Design the crank that tips a sorting robot's tray. It makes half a turn and back for every parcel, at 43 rpm, driven with 18 N m rated and 40 N m peak. 1,500 a year.

Distances run outward from the gearhead's face, along the shaft:
- Shaft: 14 mm diameter, ending at 28 mm, with a 17 mm collar up to 5 mm. Its key is 5 × 5 × 18 mm, from 8 to 26 mm, and stands 2 mm out of the shaft.
- Link: a rod end with an 8 mm bore, its ball 12 mm wide and centred at 38 mm, on a throw of 50 mm. It tilts a little in use.
- Two inductive switches: 8 mm in diameter, faces at 13 mm, at a radius of 39 mm on opposite sides. Their rated range is 2 mm, and they must see the crank at each end of its stroke.

The shaft's end is free, so the crank must not creep off it.

The inductive switches ask for steel, and so does the key. I mill the crank from S235 and broach the keyway; zinc keeps it clean.

The arm is 14 mm thick, from 14 to 28 mm, so its back passes 1 mm from the switches. At their radius it is about 23 mm wide and covers their 8 mm faces. A 28 mm hub boss runs back to the shaft's collar, which gives the key its full length. A 4 mm boss at the pin brings the ball to 38 mm and lets the rod end tilt without rubbing. The M8 thread runs through both, 18 mm deep.

At 40 N m in mid-stroke the pin sees 800 N, which bends the arm beside the hub with only about 15 MPa. The key seat is the tight spot: 40/0.007 = 5.7 kN on 13 × 2 mm is 220 MPa, just under yield, and 99 MPa at the rated torque. An M5 set screw opposite the key stops creep along the shaft.

The model, in build123d:

```python
"""Crank. z = 0 is the arm's back, 14 mm out from the gearhead's face; z points outward along the shaft."""

import math
from functools import cache
from build123d import *

HUB_BOSS_D = 28
SHAFT_D = 14
SHAFT_L = 28
SHAFT_COLLAR = 5
KEY_W = 5
KEYWAY = 9.3
CRANK_R = 50
CRANK_T = 14
CRANK_HUB_R = 16
CRANK_EYE_R = 10
PIN_BOSS_D = 12
PIN_BOSS_H = 4
CRANK_BOSS_L = SHAFT_L - SHAFT_COLLAR - CRANK_T  # the boss seats on the shaft's collar and takes the whole key


def level(z):
    return Plane.XY.offset(z)


def box(x0, x1, y0, y1, z0, z1, mode=Mode.ADD):
    with Locations(((x0 + x1) / 2, (y0 + y1) / 2, (z0 + z1) / 2)):
        Box(abs(x1 - x0), abs(y1 - y0), abs(z1 - z0), mode=mode)


def discs(plane, points, d):
    with BuildSketch(plane) as sketch:
        with Locations(*points):
            Circle(d / 2)
    return sketch.sketch


def drill(plane, points, d, depth):
    """Holes from a sketch plane, along its normal."""
    extrude(discs(plane, points, d), depth, mode=Mode.SUBTRACT)


def disc(d, z0, z1, mode=Mode.ADD):
    extrude(discs(level(z0), [(0, 0)], d), z1 - z0, mode=mode)


BORE_LEAD = 0.5


def lead_in(part, d):
    chamfer([e for e in part.edges().filter_by(GeomType.CIRCLE) if abs(e.radius - d / 2) < 0.001], BORE_LEAD)


def lever(ends):
    """The outline round circles (x, y, radius)."""
    with BuildSketch() as sketch:
        (x0, y0, r0), (x1, y1, r1) = ends
        turn = math.acos((r0 - r1) / math.hypot(x1 - x0, y1 - y0))
        touch = lambda x, y, r, s: (x + r * math.cos(math.atan2(y1 - y0, x1 - x0) + s * turn), y + r * math.sin(math.atan2(y1 - y0, x1 - x0) + s * turn))
        Polygon(touch(*ends[0], -1), touch(*ends[1], -1), touch(*ends[1], 1), touch(*ends[0], 1), align=None)
        for x, y, r in ends:
            with Locations((x, y)):
                Circle(r)
    return sketch.sketch


@cache
def make_crank():
    with BuildPart() as crank:
        extrude(lever([(0, 0, CRANK_HUB_R), (CRANK_R, 0, CRANK_EYE_R)]), CRANK_T)
        extrude(discs(level(CRANK_T), [(CRANK_R, 0)], PIN_BOSS_D), PIN_BOSS_H)
        drill(Plane.XY, [(CRANK_R, 0)], 8, CRANK_T + PIN_BOSS_H)  # M8
        disc(HUB_BOSS_D, -CRANK_BOSS_L, 0)
        disc(SHAFT_D, -CRANK_BOSS_L, CRANK_T, Mode.SUBTRACT)  # H7
        lead_in(crank, SHAFT_D)
        box(0, KEYWAY, -KEY_W / 2, KEY_W / 2, -CRANK_BOSS_L, CRANK_T, Mode.SUBTRACT)
        drill(Plane((0, 0, CRANK_T / 2), z_dir=(-1, 0, 0)), [(0, 0)], 5, CRANK_HUB_R)  # M5 set screw
    return crank.part


result = make_crank()
```
